Grinding dust mustn't get into the positioner's electrical cabinet round its door. Please design the seal, ten a year.

The datum is the door's centre, seen from outside, right and up. The door is flat steel, 850 × 460 mm and 3 mm thick. It hangs on two hinges at its upper edge, at −330 and 350 across, and closes 2 mm off a flat steel wall. The wall's opening is 800 × 345 mm with corners of 35 mm radius, centred 30 mm above the datum. Two M8 screws pass from door to wall at (−390, −212) and (310, −212), and two M12 locks at (−290, −164) and (230, −164).

The door carries a lamp, a switch and a stop button within the opening, which must stay free. It is opened now and then for service, and the seal should stay on the door.

With 2 mm between door and wall, a 3 mm sheet of closed-cell foam is squeezed by a third. That is enough to follow small waves in the steel, but only where the door is held close. Soft foam squeezed so far presses back with some 35 kPa, which is 2.8 N/mm along the bottom strip. Over the 520 mm between the locks, that would bow the flat door by about 12 mm, and the foam has only 1 mm of squeeze to give. So on a flat door the seal would go slack there, and between the hinges too. So would the sides: their 0.6 N/mm each would bow the door by over 1.5 mm in the 450 mm from screws to hinges. The door's designer is therefore asked for a frame of flat steel bars, 30 × 5 mm, stitch-welded on edge to the door's inner face before the seal is glued on: two of 740 mm, 5 mm inside the opening's upper and lower edges, and two of 325 mm upright between their ends, welded to them. They keep the bow along the opening's edge to about 0.3 mm, so the foam stays squeezed there all round. They swing out with the door, about 3 mm clear of the opening's lower edge, but the door has to be slid onto its hinges swung up, as the bars of a closed door would catch in the opening. The model below shows only the seal, which leaves the bars their room. Closed cells keep dust and damp from working through.

One frame, laser-cut in a piece and glued to the door, has no corner joints to leak. It is 836 × 446 mm, 7 mm inside the door's edge, where tools don't catch it. The inside matches the wall's opening, 800 × 345 mm, but with corners of 8 mm, so all the foam lies on steel.

That leaves 18 mm at the sides, 20.5 at the top and 80.5 at the bottom. The wide bottom strip surrounds the screws and locks, which pass through 13.5 mm holes.

The part in CadQuery (millimetres):

```python
"""Door gasket."""

import cadquery as cq

DOOR_AT = (330, 992)
DOORWAY_AT = (330, 1022)
DOORWAY = (800, 345)
DOOR_SCREWS = [(-60, 780), (640, 780)]
LOCKS = [(40, 828), (560, 828)]
GASKET = (836, 446)
GASKET_T = 3
THREAD = {3: (0.5, 2.5, 3.4), 4: (0.7, 3.3, 4.5), 5: (0.8, 4.2, 5.5), 6: (1, 5, 6.6), 8: (1.25, 6.8, 9), 10: (1.5, 8.5, 11), 12: (1.75, 10.2, 13.5), 16: (2, 14, 17.5), 20: (2.5, 17.5, 22), 24: (3, 21, 26)}


def clear(d):
    return THREAD[d][2]


def shifted(points, origin):
    return [(x - origin[0], y - origin[1]) for x, y in points]


def make_door_gasket():
    doorway = (
        cq.Workplane("XY")
        .pushPoints(shifted([DOORWAY_AT], DOOR_AT))
        .rect(*DOORWAY)
        .extrude(GASKET_T)
        .edges("|Z")
        .fillet(8)
    )
    holes = (
        cq.Workplane("XY")
        .pushPoints(shifted(DOOR_SCREWS + LOCKS, DOOR_AT))
        .circle(clear(12) / 2)
        .extrude(GASKET_T)
    )
    return (
        cq.Workplane("XY")
        .rect(*GASKET)
        .extrude(GASKET_T)
        .edges("|Z")
        .fillet(4)
        .cut(doorway)
        .cut(holes)
    )


result = make_door_gasket()
```
